Between the gear and the torque sensor of a robot joint goes a flange that passes on up to 200 Nm and keeps the gear's grease in. The sensor's hub face is the datum. Only that hub, 56 mm across, may be touched, since the spokes outside it flex. It has a 22 mm bore, eight M5 screws and two 4 mm pins, all on a 44 mm circle.

Toward the gear, an 85.01 mm toothed ring begins at 11 mm, with sixteen M4 screws on a 77 mm circle passing through it into a roller bearing that must not be pressed on. A 90 mm lip seal runs outside, from 3 to 11 mm. A 28 × 4 mm seal for the motor shaft's tip sits from 5 to 9 mm. A cable tube of 15 mm bore, with a 17 mm foot and a 4 mm wide tang, 45° anticlockwise from a pin as seen from the gear, is fixed in the middle and reaches 5 mm into the sensor's bore. Make 1,200 a year.

At the pins' 22 mm radius, 200 Nm becomes 9.1 kN, and a seal lip rubs on the rim. Both speak for steel, so the flange is turned from 42CrMo4 with its Ø90 rim as the seal's track.

Toward the sensor a Ø54 boss stands 1.5 mm proud, so that only the hub bears and the spokes stay free. A Ø21.97 nose enters the hub's bore. The two pins are pressed in 5 mm deep and help the eight M5 screws against turning. The M5 threads run right through into the gear's grease, so their screws go in with medium thread locker, which seals them too.

Toward the gear a 2 mm recess slips over the toothed ring with 0.03 mm of play, so fitting the flange puts no press on the rollers. The sixteen M4 heads are sunk 4.3 mm, and each screw carries 325 N at its radius. In the middle a 17 mm seat 8.5 mm long holds the tube's foot, with a slot for the tang. Spline seat and tube seat are bored in one set-up, so the tube turns true.

CAD program (build123d, mm):

```python
"""Large output flange. z points to the gear, and the sensor's hub face, from which the brief measures, lies at z = -1."""

import math
from typing import NamedTuple
from build123d import *

SLIP = 0.03
TIGHT = 0.01  # on the diameter of a k5 bearing seat or gear pilot, or of an m6 pin; off the bore that a bearing is pressed into
LEAD = 0.5  # lead-in chamfer
CLEAR = {2: 2.4, 2.5: 2.9, 3: 3.4, 4: 4.5, 5: 5.5, 6: 6.6, 8: 9}
COUNTERBORE = {2.5: 5, 3: 6, 4: 8, 5: 9.5, 6: 11, 8: 16}
SUNK = 0.3  # a head lies so far under its face
HUB_PIN_D = 4
DOWEL_L = 10
PIN_SEAT = DOWEL_L / 2
CLIP_GROOVE = 1.25
CLIP_LAND = 1.5


def polar(r, angle, centre=(0, 0)):
    return centre[0] + r * math.cos(math.radians(angle)), centre[1] + r * math.sin(math.radians(angle))


class Plug(NamedTuple):
    """The sizes of a socket with its plug in. It lies flat on its board, and the wires leave along x."""
    piece: str
    long: float
    wide: float
    high: float
    rows: int  # of three pins
    pitch: float
    hole: float


CONTROL_PLUG = Plug("Control socket", 12, 7, 5, 2, 2, 0.8)


class Large:
    """Base, shoulder and elbow."""
    name, gear_size = "Large", 25
    rim_r, band_w, socket_d, throat_d, clock_r = 58, 13, 100, 84, 46.5
    radial_n, radial_m, radial_l = 12, 4, 12
    sensor_hub_d, sensor_rim_d, spoke_w, slit_w, slit_l, window_r = 56, 82, 13, 4, 9, 3.5
    hub_n, hub_m, hub_l, hub_pcd, hub_start, dowel_angle, pilot_d = 8, 5, 16, 44, 22.5, 0, 22
    flange_d, flange_t, seal_d, seal_w = 90, 10, 112, 8
    gear_d, race_d, spline_d, cup_d, spline_t, race_t, brim_t = 110, 88, 85, 62, 10, 22, 3
    gear_n, gear_m, gear_pcd, gear_l, out_n, out_pcd, out_l = 12, 4, 102, 40, 16, 77, 25
    motor_d, nose_d, ledge_t, room_d, mouth_d = 92, 44, 11, 111, 113
    stator_d, stator_bore, stack, rotor_bore = 76, 46, 26, 30
    bearing, bearing_bore, bearing_d, bearing_w, inner_ring_d, web_d, shield_t = "6805", 25, 37, 7, 28.8, 30.5, 8
    lip_d, lip_w, tip_d, tip_seal_d, tip_seal_w = 32, 4, 22, 28, 4
    shaft_bore, cam_seat, brake_seat, ring_seat, flat = 19, 24, 24, 22, 0.8
    tube_d, tube_wall, tube_seat, tube_bearing, tube_bearing_d, tang_angle = 18, 1.5, 17, "6703", 23, 45
    brake_d, brake_t, brake_pcd, brake_start, brake_l = 70, 18, 63, 0, 25
    ring_d, motor_ring_d, carrier_bore = 44, 60, 74
    pillars = ((17, 24), (-22, 32), (-22, -32), (17, -24))
    board_d, board_flat, board_hole, cap_post, lead_y, lead_way = 88, 41, 18, 6, 42, 18
    core_d, motor_lead_d, lane, leg_l, heat_pad, heat_pad_y = 2.6, 2.2, 2.5, 40, (22, 26), 24
    power_plug = Plug("Power socket", 17, 12.5, 5.5, 1, 4, 2.2)
    plugs = {"power tube": (0, -37, 90), "power branch": (26, 0, 0), "motor": (0, 21, 90), "control tube": (-29, 2, 0), "control branch": (29, -12, 0),
             "brake": (15, 34, 66), "encoder": (-19, -15, 0), "torque": (15, 11, 36), "extra": (-14, 13, 135), "thermistor": (-14, 37, 90),
             "power wrist": (-14, -27, 65)}  # x, y, heading
    motor = "frameless servo motor 76 x 26, 48 V 630 W, 2.0 Nm at 12 A, 3.0 Nm at 18 A, thermistor in the winding"
    gear_rating = "140 Nm mean, 204 Nm repeated, 369 Nm momentary"
    brake = "spring-applied brake 70 x 18, 48 V 9 W, 2 Nm"
    grams = {"stator": 470, "rotor": 130, "wave generator": 130, "flexspline": 120, "circular spline": 185,
             "output bearing inner": 405, "output bearing outer": 475, "brake": 370, "brake disc": 30, "motor": 32, "output": 17, "seal": 48}


class Small:
    """The three wrist axes."""
    name, gear_size = "Small", 17
    rim_r, band_w, socket_d, throat_d, clock_r = 43, 10, 72, 58, 33
    radial_n, radial_m, radial_l = 8, 3, 10
    sensor_hub_d, sensor_rim_d, spoke_w, slit_w, slit_l, window_r = 41, 59, 8, 2.5, 6.5, 2.5
    hub_n, hub_m, hub_l, hub_pcd, hub_start, dowel_angle, pilot_d = 6, 4, 12, 31, 0, 30, 16
    flange_d, flange_t, seal_d, seal_w = 65, 8, 82, 7
    gear_d, race_d, spline_d, cup_d, spline_t, race_t, brim_t = 80, 63, 60, 43, 6.5, 17.5, 2.5
    gear_n, gear_m, gear_pcd, gear_l, out_n, out_pcd, out_l = 12, 3, 74, 30, 16, 54, 16
    motor_d, nose_d, ledge_t, room_d, mouth_d = 65, 33, 9, 80, 82
    stator_d, stator_bore, stack, rotor_bore = 50, 32, 14, 24
    bearing, bearing_bore, bearing_d, bearing_w, inner_ring_d, web_d, shield_t = "6704", 20, 27, 4, 22.8, 24.5, 7
    lip_d, lip_w, tip_d, tip_seal_d, tip_seal_w = 26, 4, 17, 23, 3
    shaft_bore, cam_seat, brake_seat, ring_seat, flat = 14, 19, 19, 17, 0.6
    tube_d, tube_wall, tube_seat, tube_bearing, tube_bearing_d, tang_angle = 13, 1.5, 12, "6701", 18, 160
    brake_d, brake_t, brake_pcd, brake_start, brake_l = 50, 14, 42, 60, 20
    ring_d, motor_ring_d, carrier_bore = 30, 46, 51
    pillars = ((14, 18), (-21, 26), (-21, -26), (14, -18))
    board_d, board_flat, board_hole, cap_post, lead_y, lead_way = 67, 28, 13, 10, 31, 14
    core_d, motor_lead_d, lane, leg_l, heat_pad, heat_pad_y = 1.8, 1.5, 1.8, 35, (15, 19), 18
    power_plug = Plug("Small power socket", 13, 8.2, 4, 1, 2.7, 1.3)
    plugs = {"power tube": (0, -28, 90), "power branch": (18.5, 0, 0), "motor": (0, 16, 90), "control tube": (-28, 1.5, 0), "control branch": (15.5, -9.5, 0),
             "brake": (14.5, 26, 60), "encoder": (-14, -11, 0), "torque": (13, 9.5, 90), "extra": (-14, 13, 135), "thermistor": (-12, 28, 90)}
    motor = "frameless servo motor 50 x 14, 48 V 170 W, 0.44 Nm at 4 A, 0.88 Nm at 8 A, thermistor in the winding"
    gear_rating = "51 Nm mean, 70 Nm repeated, 143 Nm momentary"
    brake = "spring-applied brake 50 x 14, 48 V 5 W, 0.5 Nm"
    grams = {"stator": 145, "rotor": 36, "wave generator": 46, "flexspline": 50, "circular spline": 65,
             "output bearing inner": 194, "output bearing outer": 240, "brake": 140, "brake disc": 12, "motor": 21, "output": 8, "seal": 27}


FLANGE_Z = 0.5
HUB_Z = -1
PILOT_L = 5
RECESS = 2
TANG_W, TANG_L, TANG_SLOT_DEPTH = 4, 1.5, 1.8  # the cable tube's tang, and the flange's slot for it
PILOT_Z = HUB_Z - PILOT_L
TUBE_Z = PILOT_Z + TANG_L
MOTOR_FLANGE_T = 5
WINDING = 4.5
SHIELD_PILOT = 1.5
WEB_T = 2.5
SHIELD_ANGLES = (60, 120, 240, 300)
CARRIER_T = 5
CARRIER_RELIEF = 1
LEG_ANGLES = (30, 150, 210, 330)
BOARD_T = 1.6
BOARD_LIFT = 3
RING_T = 5
RING_GAP = 1.5
RING_PLAY = 1
SIGNAL_D = 1.6
for m in (Large, Small):  # where each part begins along the axis
    m.sensor_z = -m.band_w
    m.radial_z = m.band_w / 2  # above the socket's floor
    m.tip_z = m.flange_t - m.tip_seal_w - 2
    m.cam_z = m.flange_t + 1
    m.race_z = m.flange_t + m.spline_t
    m.brim_z = m.race_z + m.race_t
    m.motor_z = m.brim_z + m.brim_t
    m.ledge_z = m.motor_z + MOTOR_FLANGE_T
    m.wall_z = m.ledge_z + 1
    m.front_z = m.wall_z - CLIP_LAND - CLIP_GROOVE - m.bearing_w
    m.nose_z = m.front_z - WEB_T - m.lip_w - LEAD
    m.stack_z = m.wall_z + WINDING + 1.5
    m.rear_z = m.stack_z + m.stack + WINDING + 1
    m.shield_z = m.rear_z + SHIELD_PILOT
    m.brake_z = m.shield_z + m.shield_t
    m.carrier_z = m.brake_z - SHIELD_PILOT
    m.hub_z = m.brake_z + m.brake_t + 0.5
    m.shaft_end = m.hub_z + RING_T
    m.ring_z = m.shaft_end + RING_PLAY
    m.encoder_z = m.ring_z + RING_T + RING_GAP
    m.deck_z = m.encoder_z + BOARD_T + CARRIER_RELIEF
    m.tube_end = m.deck_z + CARRIER_T
    m.board_z = m.tube_end + BOARD_LIFT
    m.boss_z = m.board_z + BOARD_T + m.cap_post
    m.spline_seat = m.spline_d + TIGHT + SLIP  # the output flange slips onto the bought spline, so no press bears on the rollers
    m.ledge_d, m.shield_r, m.lead_r = m.motor_d + 1, (m.stator_d + m.motor_d) / 4, m.stator_d / 2 + 2
    m.shield_screws, m.legs, m.ears = ([polar(m.shield_r, a) for a in angles] for angles in (SHIELD_ANGLES, LEG_ANGLES, (0, 180)))
    m.flat_plugs = {name: CONTROL_PLUG if name.startswith("control") else m.power_plug for name in m.plugs if name.startswith(("control", "power", "motor"))}
    m.torque_lanes = [polar(side * (SIGNAL_D + 0.2) / 2, 135, (m.lane, m.lane)) for side in (1, -1)]
Large.flat_plugs["power wrist"] = Small.power_plug  # the wrist's thin lead fits this fused socket only
UP = (Align.CENTER, Align.CENTER, Align.MIN)
OUTWARD = (Align.MIN, Align.CENTER, Align.MIN)


def circle_of(pcd, count, start=None):
    """Points of a bolt circle; they straddle the x axis unless a start angle is given."""
    return [polar(pcd / 2, (180 / count if start is None else start) + 360 * k / count) for k in range(count)]


def on_top(points, z):
    return Locations(*[Pos(x, y, z) for x, y in points])


def from_below(points, z):
    return Locations(*[Pos(x, y, z) * Rot(180, 0, 0) for x, y in points])


def chamfered(profile):
    """Corners (r, z) of a half section; a third number breaks that corner."""
    points = []
    for before, corner, after in zip(profile[-1:] + profile[:-1], profile, profile[1:] + profile[:1]):
        if len(corner) == 2:
            points.append(corner)
            continue
        for other in (before, after):
            share = corner[2] / math.dist(corner[:2], other[:2])
            points.append(tuple(c + (o - c) * share for c, o in zip(corner[:2], other)))
    return points


def half_section(profile):
    with BuildSketch(Plane.XZ) as section:
        with BuildLine():
            Polyline(*chamfered(profile), close=True)
        make_face()
    return section.sketch


def output_flange_profile(m):
    way, seat, pilot, back = m.tube_d / 2 - m.tube_wall, m.tube_seat / 2, (m.pilot_d - SLIP) / 2, m.flange_t + RECESS
    return [(way, PILOT_Z, 0.3), (pilot, PILOT_Z, LEAD), (pilot, HUB_Z), (m.sensor_hub_d / 2 - 1, HUB_Z), (m.sensor_hub_d / 2 - 1, FLANGE_Z),
            (m.flange_d / 2, FLANGE_Z, 1), (m.flange_d / 2, back, LEAD), (m.spline_seat / 2, back, LEAD), (m.spline_seat / 2, m.flange_t),
            (m.tip_seal_d / 2, m.flange_t, LEAD), (m.tip_seal_d / 2, m.tip_z), (seat, m.tip_z, 0.3), (seat, TUBE_Z), (way, TUBE_Z)]


m = Large

with BuildPart() as flange:
    revolve(half_section(output_flange_profile(m)))
    with Locations(Pos(0, 0, PILOT_Z) * Rot(0, 0, m.tang_angle)):
        Box(m.pilot_d, TANG_W, TANG_SLOT_DEPTH, align=OUTWARD, mode=Mode.SUBTRACT)
    with from_below(circle_of(m.out_pcd, m.out_n), FLANGE_Z):
        CounterBoreHole(CLEAR[m.gear_m] / 2, COUNTERBORE[m.gear_m] / 2, m.gear_m + SUNK)
    with on_top(circle_of(m.hub_pcd, m.hub_n, m.hub_start), m.flange_t):
        Hole(m.hub_m / 2)
    with on_top(circle_of(m.hub_pcd, 2, m.dowel_angle), HUB_Z):
        Cylinder(HUB_PIN_D / 2, PIN_SEAT, align=UP, mode=Mode.SUBTRACT)

result = flange.part
```
